Design the bracket that holds one wheel gearmotor on the chassis of a 12 kg indoor robot. We need 2,000 a year.

Datum: the centre of the gearmotor's front face, with z towards the wheel and y up.
- Gearmotor: 36 mm across, lying behind the face. It has a 20 mm boss, 2 mm high, and four M3 threads on a 28 mm circle, at 45° to the vertical.
- Chassis: its top is at y = -22. It has M4 threads at x = ±26, z = -13 and z = -25.
- Wheel: it turns from z = 9.5 outward. Nothing may reach it, screw heads included.

The tyre's middle is at z = 22. It carries up to 60 N upward, half the robot's weight. The motor's torque peaks at 3 N·m. Dry indoor air, with some floor-washing damp.

Two faces at right angles, both with given holes, make this a folded angle. I laser-cut it from 2 mm DC01 steel with one bend and zinc-plate it against damp.

The upright lies on the motor's face and the foot runs back under the motor. The foot's top is at y = -20 and the motor's underside at y = -18, which leaves 2 mm. The foot is 68 mm wide, so the M4 heads stand beside the motor, where a key reaches them from above.

The wheel's 60 N acts 35 mm from the nearer screw row: 2,100 N·mm. Across 68 mm less two 4.5 mm holes the section modulus is 39 mm³, so the stress is 54 MPa, well below the steel's yield of at least 140 MPa. Peak torque adds 3,000 / 52 = 58 N to each side's pair of screws.

Above the motor's axis the load is small, so the upright narrows to 28 mm at its top. A 20.3 mm hole centres the boss.

CAD program (build123d, mm):

```python
"""Motor bracket."""

import math
from functools import cache
from build123d import *

THIN = 2
CLEAR = {2.5: 2.9, 2.9: 3.3, 3: 3.4, 4: 4.5}
CHASSIS_Z = 26
DECK = CHASSIS_Z + THIN
WHEEL_D = 100
AXLE_Z = WHEEL_D / 2
MOTOR_PCD = 28
MOTOR_PILOT = 20
MOTOR_FEET = [(x, inward) for x in (-26, 26) for inward in (13, 25)]
HIGH = (Align.CENTER, Align.CENTER, Align.MAX)
CUT, KEEP = Mode.SUBTRACT, Mode.INTERSECT


def tan(degrees):
    return math.tan(math.radians(degrees))


def polar(r, degrees):
    return r * math.cos(math.radians(degrees)), r * math.sin(math.radians(degrees))


def ring_of(d, count=4, start=45):
    return [polar(d / 2, start + 360 * k / count) for k in range(count)]


def contour(start, heading, steps, inset=0.0, lead=0.0):
    """Tangent lines (length,) and arcs (radius, turn to the left); "close" domes it to the axis. inset moves it to the left."""
    at, edges = Vector(*start), []
    left = lambda way: Vector(*polar(1, way + 90))
    if lead:
        edges.append(Edge.make_line(at + left(heading) * inset - Vector(*polar(lead, heading)), at + left(heading) * inset))
    for step in steps:
        if step == "close":
            step = (at.X / math.sin(math.radians(heading)), 180 - heading)
        if len(step) == 1:
            end = at + Vector(*polar(step[0], heading))
            edges.append(Edge.make_line(at + left(heading) * inset, end + left(heading) * inset))
        else:
            radius = math.copysign(*step)
            centre = at + left(heading) * radius
            edges.append(Edge.make_three_point_arc(*(centre - left(heading + step[1] * f) * (radius - inset) for f in (0, 0.5, 1))))
            heading += step[1]
            end = centre - left(heading) * radius
        at = end
    return edges


def strip(line, half):
    """The face that lies within half a width to each side of a contour."""
    one, other = (contour(*line, side * half) for side in (1, -1))
    return Face(Wire([*one, *other, Edge.make_line(one[0] @ 0, other[0] @ 0), Edge.make_line(one[-1] @ 1, other[-1] @ 1)]))


def folded(corners, t):
    """The section of a sheet whose middle runs through the corners, bent at an inside radius of t."""
    legs = [Vector(*b) - Vector(*a) for a, b in zip(corners, corners[1:])]
    ways = [math.degrees(math.atan2(leg.Y, leg.X)) for leg in legs]
    turns = [0, *((b - a + 180) % 360 - 180 for a, b in zip(ways, ways[1:])), 0]
    steps = []
    for leg, before, after in zip(legs, turns, turns[1:]):
        steps += [(leg.length - 1.5 * t * (tan(abs(before) / 2) + tan(abs(after) / 2)),), (1.5 * t, after)]
    return strip((corners[0], ways[0], steps[:-1]), t / 2)


def holes(points, d, plane=Plane.XY, depth=None):
    """Holes through all, or blind ones that go down from the plane."""
    with Locations(plane), Locations(*points):
        Cylinder(d / 2, depth or 1600, align=HIGH if depth else (Align.CENTER,) * 3, mode=CUT)


@cache
def make_motor_bracket():
    """Origin on the gearmotor's face; z points to the wheel, y up."""
    foot = DECK + THIN / 2 - AXLE_Z
    with BuildPart() as bracket:
        extrude(Plane.ZY * folded([(THIN / 2, 21), (THIN / 2, foot), (-33, foot)], THIN), amount=34, both=True)
        with BuildSketch():
            Polygon((-34, -30), (34, -30), (34, -6), (14, 21), (-14, 21), (-34, -6), align=None)
        extrude(amount=40, both=True, mode=KEEP)
        holes([(0, 0)], MOTOR_PILOT + 0.3)
        holes(ring_of(MOTOR_PCD), CLEAR[3])
        holes([(x, -inward) for x, inward in MOTOR_FEET], CLEAR[4], Plane.XZ)
    return bracket.part


result = make_motor_bracket()
```
